A bearing seat on our rail cart has an upright leg that hangs below the girder's bottom flange, with a housing bolt near its lower end. Left alone, that end could flex when the cart pulls away or brakes. It needs a brace behind it.

From the axle's centre, the leg's back face is 165 mm toward the cart's middle, and its lower end is 185 mm down. A 38 mm hole goes through the leg, 155 mm down, and must stay where it is. The flange's underside is 120 mm down and runs on toward the middle. The brace is welded to both. The housing can pull on the leg with 8 kN along the track, either way. The floor is 250 mm below the axle and must be cleared by 50 mm. The yearly number is 480.

The corner between leg and flange is only 65 mm high, so I fill it with a flat gusset of 12 mm S235, laser-cut. It backs the leg down to its lower end and goes no further, which keeps it 65 mm off the floor.

It runs 235 mm along the flange and 175 mm along its lower edge. The sloping end between the two lets the force fade into the flange gradually instead of stopping at a square corner. The long upper edge also gives plenty of weld.

The leg's 38 mm hole leaves 27 mm of height where the two plates meet, but the load is modest: 8,000 N over 12 × 27 mm is 25 MPa. What matters is that the leg's end is held in both directions, and a plate on edge does that in push and in pull.

The part in CadQuery (millimetres):

```python
"""Seat gusset. X runs along the track from the cart's middle, Y up from 25 below the floor; the axle's centre is at (2100, 275)."""

import cadquery as cq

AXLE_Y = 4200 / 2
THIN = 12
PLATE = 15
BOTTOM_Z = 155
SEAT = 150
SEAT_Z0 = 90
SEAT_BACK_Y = AXLE_Y - SEAT - PLATE
GUSSET_TOP, GUSSET_FOOT = 235, 175

result = (
    cq.Workplane("XY")
    .polyline([
        (SEAT_BACK_Y, SEAT_Z0),
        (SEAT_BACK_Y, BOTTOM_Z),
        (SEAT_BACK_Y - GUSSET_TOP, BOTTOM_Z),
        (SEAT_BACK_Y - GUSSET_FOOT, SEAT_Z0),
    ])
    .close()
    .extrude(THIN / 2, both=True)
)
```
